Between a drone's hull and its removable left wing there is a gap of some 20 mm. Design the front piece that fills it smoothly and locates the wing's power socket; 60 a year.

Distances are out from the hull's centre plane, aft from the wing's datum, and up from its chord plane. The wing begins 172 mm out. Its section there starts 55 mm ahead of the datum and reaches 42 mm up and 13 mm down. The hull's rounded side is about 151 mm out at chord height. A second fairing takes over at 172 mm aft.

A carbon sleeve of 33 mm diameter comes out of the hull, centred 80 mm aft and 13 mm up, and ends 171.7 mm out. The socket is 44 x 14 mm, centred 138 mm aft and 12 mm up, and faces the wing. The wing's plug is pushed into it as the wing slides on at each rigging.

One face must match a wing section and the other a double-curved hull, at only 60 a year. Powder-printed PA12 gives both without a tool.

On the wing side the outline equals the wing's root section. Toward the hull it flares out on all sides, already 6 mm at 152 mm from the centre plane, so the corner is blended. The hull's own shape is cut from the inner side, with 0.16 mm for the bond.

The shell is 2.5 mm thick, thinning to about 2 mm where the flare is steepest, at the top by the hull, and hollow behind a 2.5 mm end wall. A boss with a 2 mm wall surrounds the sleeve, with 0.2 mm a side for adhesive. The sleeve thereby sets the fairing's height and its place fore and aft. Being round, it doesn't stop the fairing turning, and 1° would put the socket, 58 mm behind it, 1 mm off. So the adhesive cures with the wing pushed home and the two outlines flush.

The end wall has a window of 44.4 x 14.4 mm. The socket is bonded there. The window has no shoulder, so the bond alone passes the push of the plug to the wall. It is 111 mm round and 2.5 mm deep, so even 100 N gives only 0.4 MPa, and epoxy on roughened PA12 holds several times that. The rear edge stops 0.08 mm short of the joint line.

The part in FreeCAD (millimetres):

```python
"""Left front fairing. Blends the wing into the hull, is bonded round the carbon sleeve and holds the power socket."""

import math
import FreeCAD as App
import Part
from FreeCAD import Vector

WING_WALL = 0.9
SEAM = 0.16  # bond line at the rim of a shell, and on its outside
POTTED = 0.2
DRAFT = 1.5
NOSE_Y, NOSE_Z, HULL_PITCH = -690, 257, 3
HULL = App.Placement(Vector(0, NOSE_Y, NOSE_Z), App.Rotation(Vector(1, 0, 0), HULL_PITCH))
HULL_ROWS = [
    (0, 42, -42, 42, 2, 2, 0),
    (25, 65, -60, 55, 2.3, 2.2, 0),
    (70, 91, -80, 69, 2.6, 2.5, 0),
    (150, 115, -101, 92, 2.9, 2.7, 0),
    (245, 133, -116, 123, 3.1, 2.9, 0),
    (395, 148, -131, 162, 3.1, 3, 0),
    (550, 154, -137, 187, 3.1, 3, 0),
    (700, 154, -140, 196, 2.9, 3, 0),
    (850, 152, -143, 190, 2.8, 3, 0),
    (1100, 143, -144, 168, 2.8, 3, 0),
    (1400, 124, -138, 140, 3, 3, 0),
    (1645, 104, -124, 115, 3.2, 3, 0),
    (1945, 77, -101, 80, 3.2, 3, -6),
    (2195, 50, -80, 37, 2.8, 2.8, -22),
    (2390, 33, -76, -13, 2.5, 3.2, -43),
    (2445, 27, -77, -26, 2.6, 3.4, -48),
    (2482, 20, -73, -37, 2.6, 3.4, -51),
]
SPLIT = 1600
FIREWALL_S = 17
NOSE_FRAME_S = 140
TRAY_FRAME_S = 195
WING_FRAME_S = 668
AFT_FRAME_S = 1470
HULL_STATIONS = (0, 7, FIREWALL_S, 32, 54, 90, NOSE_FRAME_S, TRAY_FRAME_S, 260, 330, 400, 465, 530, 600, WING_FRAME_S, 745, 825, 910, 1000,
                 1090, 1170, 1240, 1315, 1390, AFT_FRAME_S, 1535, SPLIT)
WING_Z = 348
WING_LE = -55
WING_TE = 410
ROOT_X = 172
# slope, rise, knee, flat, share
WING_TOP, WING_BOTTOM = (0.17, 0.097, 0.27, 105, 0), (0.032, 0.02, 0.06, 0, 0.75)
EDGE = SEAM / 2 + WING_WALL  # half the trailing edge
WING = App.Placement(Vector(0, 0, WING_Z), App.Rotation())
ROOT_FLARE = ((ROOT_X - SEAM, 0, 0), (162, 1.5, 3), (152, 6, 12), (141, 14, 26), (128, 26, 42))
FAIRING_SPLIT_Y, FAIRING_WALL = 172, 2.5  # in two lengths
SPAR_Y, SPAR_Z, SLEEVE_D = 80, 13, 33
PLUG_Y, PLUG_Z = 138, 12
ROOT_PLUG = (44, 14)


def sin(degrees):
    return math.sin(math.radians(degrees))


def cos(degrees):
    return math.cos(math.radians(degrees))


def block(x, y, z):
    """A box between limits along the three axes."""
    return Part.makeBox(x[1] - x[0], y[1] - y[0], z[1] - z[0], Vector(x[0], y[0], z[0]))


def rod(d, x0, x1, y, z):
    """A cylinder along the span, between two places."""
    return Part.makeCylinder(d / 2, x1 - x0, Vector(x0, y, z), Vector(1, 0, 0))


def last_below(values, at):
    """Index of the last of the rising values that is not above the given one."""
    return sum(1 for value in values if value <= at) - 1


def blend(rows, at):
    """The row at that station, on curves that pass through the given rows and never overshoot them."""
    k = min(max(last_below([row[0] for row in rows], at), 0), len(rows) - 2)
    steps = [b[0] - a[0] for a, b in zip(rows, rows[1:])]
    t, out = (at - rows[k][0]) / steps[k], [at]
    for i in range(1, len(rows[0])):
        rates = [(b[i] - a[i]) / h for a, b, h in zip(rows, rows[1:], steps)]
        slopes = [rates[0], *(2 * p * q / (p + q) if p * q > 0 else 0 for p, q in zip(rates, rates[1:])), rates[-1]]
        out.append((1 - t) ** 2 * ((1 + 2 * t) * rows[k][i] + t * steps[k] * slopes[k])
                   + t * t * ((3 - 2 * t) * rows[k + 1][i] + (t - 1) * steps[k] * slopes[k + 1]))
    return out


def row_at(rows, at, inset=0):
    """The row at that station of a body that lies `inset` inside the one that the rows describe."""
    row, ahead, behind = (blend(rows, at + step) for step in (0, -0.5, 0.5))
    for i, inward in ((1, -1), (2, 1), (3, -1)):
        row[i] += inward * inset * math.hypot(1, behind[i] - ahead[i])
    return row


def quarter(row, up, side):
    """Points at even steps along a quarter of a section, from its widest line to its crown or keel."""
    y, half, bottom, top, above, below, mid = row
    rise, power = (top - mid, above) if up > 0 else (mid - bottom, below)
    lean = min(math.tan(math.radians(DRAFT)) * rise, 0.3 * half)
    turns = [(sin(k * 0.45) ** (2 / power), cos(k * 0.45) ** (2 / power) if k < 200 else 0) for k in range(201)]
    fine = [((half - lean * r) * c, rise * r) for r, c in turns]
    run = [0]
    for a, b in zip(fine, fine[1:]):
        run.append(run[-1] + math.dist(a, b))
    spots = [fine[0]]
    for k in range(1, 8):
        i = last_below(run, run[-1] * k / 8)
        t = (run[-1] * k / 8 - run[i]) / (run[i + 1] - run[i])
        spots.append([a + (b - a) * t for a, b in zip(fine[i], fine[i + 1])])
    return [Vector(side * x, y, mid + up * z) for x, z in (*spots, fine[-1])]


def curve(points, start, end):
    """A cubic spline through points at whole parameters, with the given directions at its ends."""
    step = (points[1] - points[0]).Length
    last = len(points) - 1
    factors, slopes = [0], [Vector(*start).normalize() * step]
    for i in range(1, last):
        factors.append(1 / (4 - factors[-1]))
        slopes.append(((points[i + 1] - points[i - 1]) * 3 - slopes[-1]) * factors[-1])
    slopes.append(Vector(*end).normalize() * step)
    for i in range(last - 1, 0, -1):
        slopes[i] = slopes[i] - slopes[i + 1] * factors[i]

    poles = [points[0], points[0] + slopes[0] * (1 / 3)]
    for i in range(1, last):
        poles.append(points[i] * 2 - points[i + 1] + (slopes[i] * 2 + slopes[i + 1]) * (1 / 3))
    poles += [points[last] - slopes[last] * (1 / 3), points[last]]
    spline = Part.BSplineCurve()
    spline.buildFromPolesMultsKnots(poles, [4] + [1] * (last - 1) + [4], [float(i) for i in range(last + 1)], False, 3)
    return spline.toShape()


def arch(row, up):
    """The upper half of a section's outline, or the lower half, which runs back to the start of the upper one."""
    lean = math.tan(math.radians(DRAFT))
    return curve(quarter(row, up, up) + quarter(row, up, -up)[-2::-1], (-lean * up, 0, up), (-lean * up, 0, -up))


def lofted(wires):
    return Part.makeLoft(wires, True, False, False, 8)


def hull_body(inset=0):
    rows = [row_at(HULL_ROWS, s, inset) for s in HULL_STATIONS]
    return lofted([Part.Wire([arch(row, 1), arch(row, -1)]) for row in rows])


def foil_points(x, up, inset, cut):
    """One side of a section: the four poles of its nose, and the end of its flank, `cut` ahead of the trailing edge."""
    slope, rise, knee, flat, share = WING_TOP if up > 0 else WING_BOTTOM
    le, te = WING_LE, WING_TE
    chord = te - le

    def flank(y):
        return Vector(x, y, up * (EDGE + slope * (te - y) - inset))

    return [Vector(x, le + inset, 0), Vector(x, le + inset, up * (rise * chord - 1.1 * inset)),
            flank(le + knee * chord + 0.3 * inset), flank(min(te - flat - share * chord, te - cut - 1)), flank(te - cut)]


def bezier(poles):
    nose = Part.BezierCurve()
    nose.setPoles(poles)
    return nose.toShape()


def foil(x, inset=0, cut=0):
    top, bottom = (foil_points(x, up, inset, cut) for up in (1, -1))
    return Part.Wire([
        bezier(top[:4]),
        Part.LineSegment(top[3], top[4]).toShape(),
        Part.LineSegment(top[4], bottom[4]).toShape(),
        Part.LineSegment(bottom[4], bottom[3]).toShape(),
        bezier(bottom[3::-1]),
    ])


face = ROOT_X - SEAM
rooms = [(face - FAIRING_WALL, 0, 0), *ROOT_FLARE[1:-1], (ROOT_FLARE[-1][0] - 1, *ROOT_FLARE[-1][1:])]
fairing = lofted([foil(x, -grow, -aft) for x, grow, aft in ROOT_FLARE])
fairing = fairing.cut(lofted([foil(x, FAIRING_WALL - grow, 19 - 1.3 * aft) for x, grow, aft in rooms]))
fairing = fairing.common(block((0, 200), (-200, FAIRING_SPLIT_Y - SEAM / 2), (-90, 90)))
fairing = fairing.fuse(rod(SLEEVE_D + 4.4, 135, face - 1, SPAR_Y, SPAR_Z)).removeSplitter()
fairing = fairing.cut(rod(SLEEVE_D + 2 * POTTED, 120, 180, SPAR_Y, SPAR_Z))
fairing = fairing.cut(hull_body(-SEAM).transformed((WING.inverse() * HULL).toMatrix()))

plug_w, plug_h = ROOT_PLUG[0] + 2 * POTTED, ROOT_PLUG[1] + 2 * POTTED
plug = block((face - 4, face + 1), (PLUG_Y - plug_w / 2, PLUG_Y + plug_w / 2), (PLUG_Z - plug_h / 2, PLUG_Z + plug_h / 2))
plug = plug.makeFillet(3, [e for e in plug.Edges if e.BoundBox.XLength > 1])
fairing = fairing.cut(plug)

result = fairing
Part.show(result)
```
